Two of these, one from each side, are the hinge on which a prosthetic hand bends at the wrist, by 30° either way from the middle. Distances run along the hinge axis from the wrist's middle. The fixed lug has a 4 mm bore from 10.7 to 15.7 mm. The moving drum has a 4 mm bore from 10.6 in to 7.6 mm, and an M3 thread from there to 2.2 mm, where a slot with the hand's cable begins; nothing may enter that slot. Each hinge point takes 800 N across the axis, the drum must turn freely, and a clinic must be able to take the hand off from outside. With 150 hands a year, that makes 300.

A through-pin would cross the cable's slot, so each side gets its own shoulder screw. It is turned from cold-drawn stainless 303, which cuts well and stands sweat, and is blackened.

- **Shank:** 3.97 mm in diameter, for a running fit in the 4 mm bores. It is in single shear between drum and lug: 800 N / 12.4 mm² = 65 MPa. Bending is worse: the middle of the lug's bore lies 2.6 mm outside the drum, and 800 N × 2.6 mm / 6.14 mm³ = 339 MPa. Annealed 303 yields at about 240 MPa and would bend, so the bar must be cold-drawn, with a proof stress of at least 500 MPa.
- **Length:** 8.2 mm. Its shoulder tightens on the step at 7.6 mm, so the head stops at 15.8 mm, 0.1 mm off the lug, and doesn't clamp the hinge.
- **Thread:** M3, behind a 1 mm relief that lets the shoulder seat fully. The end lies 2.6 mm from the middle, 0.4 mm short of the cable's slot. The screw turns in the lug with every bend, which could undo it, so the thread gets a drop of medium-strength thread locker; a screwdriver still frees it.
- **Head:** 5.5 mm across and 1.6 mm high, with a 1 mm screwdriver slot.

The model, in CadQuery:

```python
"""Pivot pin. A shoulder screw, one from each side. They leave the middle of the pivot free, and the wrist lead crosses the axis there. The origin lies under the head, 15.8 mm from the wrist's middle, and z points outward."""

import cadquery as cq

PIVOT_D = 4
PIVOT_HEAD = 5.5
PIVOT_HEAD_T = 1.6
PIVOT_SLOT = (1, 0.9)
PIVOT_RUN, PIVOT_SEAT, PIVOT_THREAD, PIVOT_RELIEF = PIVOT_D - 0.03, 7.6, 5, (2.3, 1)
LUG_OUT = 15.7
LEAD_IN = 0.3  # chamfer at the thread's end

PIVOT_SHANK = LUG_OUT + 0.1 - PIVOT_SEAT

result = (
    cq.Workplane("XY")
    .circle(PIVOT_HEAD / 2)
    .extrude(PIVOT_HEAD_T)
    .faces(">Z")
    .edges()
    .chamfer(0.5)
    .faces("<Z")
    .workplane()
    .circle(PIVOT_RUN / 2)
    .extrude(PIVOT_SHANK)
    .faces("<Z")
    .edges()
    .chamfer(0.15)
    .faces("<Z")
    .workplane()
    .circle(PIVOT_RELIEF[0] / 2)
    .extrude(PIVOT_RELIEF[1])
    .faces("<Z")
    .workplane()
    .circle(3 / 2)
    .extrude(PIVOT_THREAD - PIVOT_RELIEF[1])
    .faces("<Z")
    .edges()
    .chamfer(LEAD_IN)
    .faces(">Z")
    .workplane()
    .rect(2 * PIVOT_HEAD, PIVOT_SLOT[0])
    .cutBlind(-PIVOT_SLOT[1])
)
```
